Each mouth of an oven tunnel is narrowed by insulated plugs, which come out for cleaning. Please design the inner shell of a plug, the side that faces the heat (260 °C) and the grease.

Datum: centre of its hot face, depth measured outward.
- Outer cover: a sheet with its flat inner face at 42.6 mm. The shell must close against it, with wool inside. On the food's side the cover's edge is folded in around the shell, to 34.3 mm depth. The fold's inside is 48.7 mm from the datum, and its bend has an inside radius of 1.2 mm.
- Tunnel: the front and rear walls are 480 mm apart. The floor or roof is 50 mm from the datum, and the passage for food begins 50 mm the other way.
- Fixing: two 4.2 mm tapping screws go through the hot face into brackets inside, 170 mm either side of the datum.
- Rear end: a 6 mm pin will be welded on at 22.8 mm depth. The plug hooks in by it and swings shut through 6°. The pin carries up to 140 N.

Four per oven, 6,000 a year.

A five-sided box does the job: its open side lies on the cover and shuts the wool in. 304 stainless, 1.2 mm, takes heat, grease and washing. It is laser cut and folded, as a box this deep would otherwise need a drawing press.

- **Length:** 475 mm, leaving 2.5 mm at each end. As the plug swings on its pin, the front corner moves on a radius of about 479 mm and still clears the front wall by 2 mm. The gaps are bare of wool and leak some heat.
- **Height:** 95 mm, so it keeps about 2.5 mm from the floor or roof and from the food's passage. It stands 1.2 mm inside the cover's folded edge, where the rim only just clears the bend, so it can't be made taller on that side.
- **Depth:** 42.6 mm, so the whole rim meets the cover.
- **Holes:** only two, 4.5 mm, for the screws. The rest of the hot face is plain and wipes clean.
- **Corners:** folding alone would leave all four open. The walls stop 0.2 mm short of each other, and a notch 2.4 mm square is left where the bends meet at the hot face, so grease and wash water would get into the wool. Each corner is therefore TIG welded shut from the hot face to the rim, notch included. The welds are ground flush outside and at the rim, as a proud one would foul the cover's bend or hold the rim off the cover.
- **Both ways up:** the box is symmetrical, so one part serves above and below the food.

CAD program (CadQuery, mm):

```python
"""Plug box."""

import cadquery as cq

T = 1.2
CLEAR = 4.5
PLAY = 0.4
FRONT_Y, FACE_Y = 29, 509  # the tunnel's front and rear walls
PLENUM_W = 440
PLUG_X = 264
PLUG_PLAY = 2.5
PLUG_IN = (PLENUM_W + PLAY) / 2
CLEAT_PITCH = 340
PLUG_BOX = FACE_Y - FRONT_Y - 2 * PLUG_PLAY, 95, PLUG_X - T - PLUG_IN

def block(length, width, depth, radius):
    """A block on z = 0, with its lower edges rounded."""
    return (
        cq.Workplane("XY")
        .box(length, width, depth, centered=(True, True, False))
        .edges("<Z")
        .fillet(radius)
    )


def pan(length, width, depth):
    """A sheet on z = 0, folded up on four sides; the corners are welded shut and ground flush."""
    inside = block(length - 2 * T, width - 2 * T, depth, T).translate((0, 0, T))
    return block(length, width, depth, 2 * T).cut(inside)


def holes(pitch, d, reach=12):
    """Two holes along x, at this pitch."""
    return cq.Workplane("XY").rarray(pitch, 1, 2, 1).circle(d / 2).extrude(reach, both=True)


result = pan(*PLUG_BOX).cut(holes(CLEAT_PITCH, CLEAR))
```
